This is one half of the housing that forms a robot's upper leg and holds its two servos.

Origin: the lift axis, on the seam plane; x runs along the level root, y up.
- Lift servo: 40 x 20 x 21 mm, axis at the origin, body toward +x. M2 thread in each face 24 mm from its axis; collar 10 mm wide on each face.
- Knee servo: 31 x 12 x 17 mm, axis at (74, 51), body pointing back down a 54 degree slope; M2 thread 20 mm from its axis.
- Opposite half: 5 mm posts with 1.75 mm pilots stand 2 mm over the seam at (42.7, 6.6) and (53.0, 20.3).
- The hip's cheeks are 24.7 mm apart at their narrowest.
- A separate piece closes the top with a strip 12 mm wide, and covers the last 9 mm before the knee axis. Its web, 1.6 mm thick, lies midway in the seam under this half's screw bosses, and the opposite posts pass through holes in it.
- A flat harness of four 1.1 mm cores enters behind the lift axis.
- The foot's lead, two 0.7 mm cores, leaves through the seam underneath at (72, 31), which grips it. On one leg in six, four 1.1 mm cores for lamps leave at (30, -13).

The lift servo stalls at 2.2 N m. Visible, silver, dry use. 18,000 a year.

The hip sets the width. At the root this half is 12.2 mm from seam to outside, so the closed thigh is 24.4 mm in a 24.7 mm gap. A 1.6 mm wall then leaves 10.6 mm for a servo that needs 10.5.

At 18,000 a year it is injection moulded, in PC-ABS for toughness and for paint. The walls have 1.5 degrees of draft from the seam.

Each servo sits in cut-outs of two 1.1 mm cross ribs and against a pad, with a countersunk M2 screw through the wall. A stalled lift servo asks 2.2 N m / 24 mm = 92 N at its screws, 46 N for this half, and the ribs share it. A 10.2 mm hole lets the servo's collar through.

Two bosses take the opposite posts in 5.2 mm sockets, which line up the seam. Their screw heads sink into 4.6 mm wells. The top is left open for the strip, and a notch 9 mm long in the seam lets the harness in. Two smaller notches underneath let out the leads of the foot and the lamps. The foot's notch doesn't grip its lead as drawn: the closed halves leave 1.45 mm across the seam for two cores that measure 1.4 mm, and about 1.4 mm along it for 0.7 mm. It must shrink from 1.5 x 1.45 mm to 0.9 x 1.2 mm, shared by both halves, which squeezes the pair by 0.2 mm.

The model, in build123d:

```python
"""Thigh right half."""

import math
from functools import cache
from build123d import *

DRAFT = 1  # degrees, on moulded ribs, posts and walls, where no other is given
GAP = 0.1  # round a part that lies in a pocket
SHUT_OFF = 4  # degrees, where the halves of a mould shut on each other
ROOT_L, ARM_L, ELBOW, ELBOW_R = 37, 63, 54, 24  # thigh: level root, rising arm, the angle and the radius between them
SHIN_L = 171  # knee axis to the centre of the ball
SHIN_DROP = 32
PIN_DROP = 45
LIFT_SERVO = (40, 20, 21, (18, 24))  # length, width, height along the axis, tapped holes from the axis
SLIM_SERVO = (31, 12, 17, (14, 20))
TOWER_D = 10
M2_CLEAR = 2.4
SMALL_PILOT = 1.75
PIN_DRAFT = 0.6
LIMB_WALL, LIMB_DRAFT = 1.6, 1.5
THIGH_ROWS = [(0, -13.2, 13.2, 12.2, 4.2, 4.2), (29, -13.2, 13.2, 12.2, 4.2, 4.2), (45, -12.5, 10.5, 12.1, 9, 7), (60, -12.8, 10, 11.7, 10, 7.5),
              (75, -11, 9.6, 10.8, 6.5, 5), (90, -8.6, 8.6, 10.3, 3.6, 3.6)]
SHIN_ROWS = [(0, -7, 7.5, 8.8, 4, 4), (12, -11, 10.3, 10.1, 6, 4), (28, -13.8, 11, 11, 8, 4), (52, -15.5, 11, 11.5, 8.5, 4),
             (74, -15, 10.5, 11.5, 8.5, 4), (95, -12.5, 9.6, 11.2, 5, 3.5), (109, -9.2, 9, 10.6, 4, 3.5)]
LIMB_SPANS = {"thigh": (24.8, 47.4, 68), "shin": (28, 52, 80)}  # where one patch of the skin meets the next
WEB_T = 1.6
STRIPS = {"thigh": [(11, 94, 6)], "shin": [(40, 105.5, 5.5), (9, 42, 2.2)]}  # from, to, half width
KNUCKLE_L = 9
THIGH_SCREWS = [(44, -1), (61, -1)]  # along, across
RIB_T, RIB_Z = 1.1, 5.4
BOSS_D, WELL_D, WELL_BOSS_D, HEAD_Z, PILOT_Z, SPIGOT_Z = 5, 4.6, 7.2, 5.3, 8.3, 2  # screws that close a limb
LAMP_NOTCH, KNEE_NOTCH, SOCKET_NOTCH = (28, (6, 3.2)), (81, (1.5, 1.45)), (6, (6, 3.2))  # the one under the knee is meant to pinch the foot's lead, but is too large yet
ROOT_NOTCH = (200, (9, 5.4))  # where the harness enters the thigh: angle about the lift axis, size
SHIN_START = 15.5
ANKLE = 53
KNEE = Vector(ROOT_L, 0) + Vector(ARM_L, 0).rotate(Axis.Z, ELBOW)
KNEE_FRAME = Location(KNEE, (0, 0, ELBOW))  # x along the rising arm
FOOT = Vector(SHIN_L, 0).rotate(Axis.Z, -SHIN_DROP)
FOOT_SIDE = Location(FOOT, (0, 0, 90 - PIN_DROP))  # y up the pin
FOOT_FRAME = FOOT_SIDE * Rot(-90, 0, 0)  # z up the pin
SLOPE = math.tan(math.radians(DRAFT))


def peg(d, z0, z1, at=(0, 0), draft=DRAFT):
    """A round post or core pin, d across at z0, that narrows toward z1 (widens, if the draft is negative)."""
    plane, h = Plane((*at, z0), z_dir=(0, 0, z1 - z0)), abs(z1 - z0)
    return Solid.make_cone(d / 2, d / 2 - h * math.tan(math.radians(draft)), h, plane) if draft else Solid.make_cylinder(d / 2, h, plane)


def slab(x, y, z0, z1, at=(0, 0), r=0, draft=DRAFT):
    """A rib or pocket, x by y at z0, that narrows toward z1."""
    less = abs(z1 - z0) * math.tan(math.radians(draft))
    with BuildPart() as block:
        for z, inset in ((z0, 0), (z1, less)):
            with BuildSketch(Plane.XY.offset(z)), Locations(at):
                RectangleRounded(x - 2 * inset, y - 2 * inset, r - inset) if r else Rectangle(x - 2 * inset, y - 2 * inset)
        loft(ruled=True)
    return block.part


def countersink(d, head, z, at=(0, 0)):
    """A 90 degree seat whose rim lies at z, open upward."""
    return Solid.make_cone(d / 2, head / 2 + 1, (head - d) / 2 + 1, Plane((*at, z - (head - d) / 2)))


def rounded_line(points):
    """A line through (x, y, corner radius)."""
    corners, edges = [Vector(p[0], p[1]) for p in points], []
    last = corners[0]
    for a, b, c, (_, _, r) in zip(corners, corners[1:], corners[2:], points[1:]):
        u, v = (a - b).normalized(), (c - b).normalized()
        back = r / math.tan(math.radians(u.get_angle(v)) / 2)
        edges.append(Edge.make_line(last, b + u * back))
        last = b + v * back
        if r:
            edges.append(Edge.make_tangent_arc(b + u * back, -u, last))
    return [*edges, Edge.make_line(last, corners[-1])]


def row_at(rows, s):
    """The row at s, on curves that pass through the rows and never overshoot them."""
    s = min(max(s, rows[0][0]), rows[-1][0])
    rates = [[(v - u) / (b[0] - a[0]) for u, v in zip(a, b)] for a, b in zip(rows, rows[1:])]
    slopes = [rates[0], *([2 * p * q / (p + q) if p * q > 0 else 0 for p, q in zip(a, b)] for a, b in zip(rates, rates[1:])), rates[-1]]
    k = max(i for i, row in enumerate(rows[:-1]) if row[0] <= s)
    h = rows[k + 1][0] - rows[k][0]
    t = (s - rows[k][0]) / h
    return [(1 + 2 * t) * (1 - t) ** 2 * a + t * (1 - t) ** 2 * h * p + t * t * (3 - 2 * t) * b + t * t * (t - 1) * h * q
            for a, b, p, q in zip(rows[k], rows[k + 1], slopes[k], slopes[k + 1])][1:]


@cache
def centre_line(limb):
    if limb == "thigh":
        return Wire(rounded_line([(0, 0, 0), (ROOT_L, 0, ELBOW_R), (KNEE.X, KNEE.Y, 0)]))
    ankle = (FOOT_FRAME * Pos(0, 0, ANKLE)).position
    return Edge.make_bezier((SHIN_START, 0), (ankle.X + ankle.Y / math.tan(math.radians(PIN_DROP)), 0), ankle)


def along(limb, s, across=0):
    """The frame at s on a limb's centre line: x along it, y outward, z across the leg."""
    line = centre_line(limb)
    t = min(max(s / line.length, 0), 1)
    return Location(Plane(line @ t, x_dir=line % t, z_dir=(0, 0, 1))) * Pos(s - t * line.length, across)


def spot(limb, s, across=0):
    return tuple(along(limb, s, across).position)[:2]


def limb_row(limb, s, wall=0):
    y0, y1, h, r0, r1 = row_at(THIGH_ROWS if limb == "thigh" else SHIN_ROWS, s)
    return y0 + wall, y1 - wall, h - wall, r0 - wall, r1 - wall


def half_section(y0, y1, h, r0, r1, below=0, draft=LIMB_DRAFT):
    """A limb's section on one side of its seam, drafted and rounded."""
    lean = math.tan(math.radians(draft))
    a, b = (y0 - lean * below, -below, 0), (y1 + lean * below, -below, 0)
    return Plane.YZ * Wire([*rounded_line([a, (y0 + lean * h, h, r0), (y1 - lean * h, h, r1), b]), Edge.make_line(b[:2], a[:2])])


def lofted(limb, start, end, row, below=0, lean=(DRAFT, DRAFT), draft=LIMB_DRAFT):
    """A half body through the sections row(s), span by span; its end faces lean in."""
    joints = [start, *[s for s in LIMB_SPANS[limb] if start + 6 < s < end - 6], end]
    section = lambda s: along(limb, s) * Rot(0, {start: lean[0], end: -lean[1]}.get(s, 0), 0) * half_section(*row(s), below, draft)
    faces = [Face(section(start)), Face(section(end))]
    for a, b in zip(joints, joints[1:]):
        faces += Shell.make_loft([section(s) for s in (a, *[a + (b - a) * k / 4 for k in (1, 2, 3)], b)]).faces()
    return Solid(Shell(faces)).clean()


@cache
def limb_body(limb, wall=0):
    """The skin of half a thigh or shin; with a wall, the room inside it."""
    below = 1 if wall else 0
    if limb == "shin":
        return lofted(limb, wall, centre_line(limb).length - wall, lambda s: limb_row(limb, s, wall), below)
    y0, y1, h, r0, r1 = limb_row(limb, 0, wall)
    barrel = Face(half_section(y0, y1, h, r0, r1, below)).split(Plane.XZ, Keep.BOTTOM)
    arm = lofted(limb, 0, centre_line(limb).length - KNUCKLE_L + 2 * below, lambda s: limb_row(limb, s, wall), below, (0, DRAFT))
    return arm.fuse(Solid.revolve(barrel, 180, Axis.Z))


@cache
def strip_notches(limb, more=0):
    """What a limb's outer wall leaves open for its dark strip."""
    edge = lambda s: limb_row(limb, s)[1]
    return [lofted(limb, start - 5 * GAP - more, end + GAP + more, lambda s: (edge(s) - 4 - k / 2 - more, edge(s) + 2 - k / 2 + more, half + GAP + more, 0.4, 0.4),
                   2 + k, (SHUT_OFF, SHUT_OFF), SHUT_OFF) for k, (start, end, half) in enumerate(STRIPS[limb])]


def cable_notches(limb, more=0):
    """Openings in the seam through which the harness passes."""
    notches = [(along(limb, s, limb_row(limb, s)[0]), size) for s, size in ((LAMP_NOTCH, KNEE_NOTCH) if limb == "thigh" else (SOCKET_NOTCH,))]
    if limb == "thigh":
        notches.append((Rot(0, 0, ROOT_NOTCH[0] - 90) * Pos(0, THIGH_ROWS[0][2] - 1), ROOT_NOTCH[1]))
    return [frame * slab(length + 2 * more, 5 if limb == "thigh" else 7.6, -1, width / 2 + more, draft=SHUT_OFF) for frame, (length, width) in notches]


def closing_boss(at, heads, face=None):
    """The boss of a screw that closes a limb, and its holes. Given a face, it starts at that height; without one, the two halves' bosses plug together."""
    top = 13
    if heads:
        low = WEB_T / 2 if face is None else face
        holes = [peg(WELL_D, HEAD_Z, top, at, -DRAFT), peg(M2_CLEAR, -1, HEAD_Z, at, 0)]
        return peg(WELL_BOSS_D, low, top, at, -DRAFT), holes + [peg(BOSS_D + 0.2, 0, SPIGOT_Z, at)] * (face is None)
    return peg(BOSS_D, -SPIGOT_Z if face is None else face, top, at, -0.6), [peg(SMALL_PILOT, -SPIGOT_Z if face is None else face, PILOT_Z, at, PIN_DRAFT)]


def boss_stock(limb):
    """Bosses and ribs reach into the middle of the wall."""
    return limb_body(limb, LIMB_WALL / 2).fuse(Solid.make_box(400, 400, 4, Plane((-100, -200, -4.5))))


def servo_outline(size, more=0):
    """A servo seen along its axis: round about the output, its tail toward -x."""
    r, tail = size[1] / 2 + more, size[1] / 2 - size[0] - more
    return Face(Wire([*rounded_line([(0, r, 0), (tail, r, 1), (tail, -r, 1), (0, -r, 0)]), Edge.make_three_point_arc((0, -r), (r, 0), (0, r))]))


def servo_pocket(size, z1):
    """The room of a servo from the seam up to z1."""
    return Solid.make_loft([Pos(0, 0, z) * servo_outline(size, GAP / 2 + (z1 - z) * SLOPE * 0.6).outer_wire() for z in (-1, z1)], ruled=True)


THIGH_SERVOS = [(LIFT_SERVO, Rot(0, 0, 180)), (SLIM_SERVO, KNEE_FRAME)]


@cache
def thigh_shell():
    with BuildPart() as shell:
        add(limb_body("thigh"))
        add(limb_body("thigh", LIMB_WALL), mode=Mode.SUBTRACT)
        with BuildPart():  # two ribs and a pad seat each servo
            for size, frame in THIGH_SERVOS:
                add([frame * slab(RIB_T, 30, RIB_Z, 13, (-x, 0), draft=-DRAFT) for x in (size[3][0] - 2, size[0] - size[1] / 2 - 0.8)])
                add(frame * peg(BOSS_D + 0.6, size[2] / 2, 13, (-size[3][1], 0), 0))
            add([frame * servo_pocket(size, size[2] / 2) for size, frame in THIGH_SERVOS], mode=Mode.SUBTRACT)
            add(boss_stock("thigh"), mode=Mode.INTERSECT)
        holes = [peg(TOWER_D + 2 * GAP, 5, 14, draft=0), *cable_notches("thigh")]
        for size, frame in THIGH_SERVOS:
            screw = (-size[3][1], 0)
            holes += [frame * peg(M2_CLEAR, 5, 14, screw, 0), frame * countersink(M2_CLEAR, 4.5, size[2] / 2 + LIMB_WALL, screw)]
        add(holes + strip_notches("thigh"), mode=Mode.SUBTRACT)
    return shell.part


def closed_by(shell, limb, bosses):
    """A half shell with the bosses of the screws that close it."""
    with BuildPart() as half:
        add([boss for boss, _ in bosses])
        add(boss_stock(limb), mode=Mode.INTERSECT)
        add(shell)
        add([hole for _, holes in bosses for hole in holes], mode=Mode.SUBTRACT)
    return half.part


heads = True

result = closed_by(thigh_shell(), "thigh", [closing_boss(spot("thigh", *place), heads) for place in THIGH_SCREWS])
```
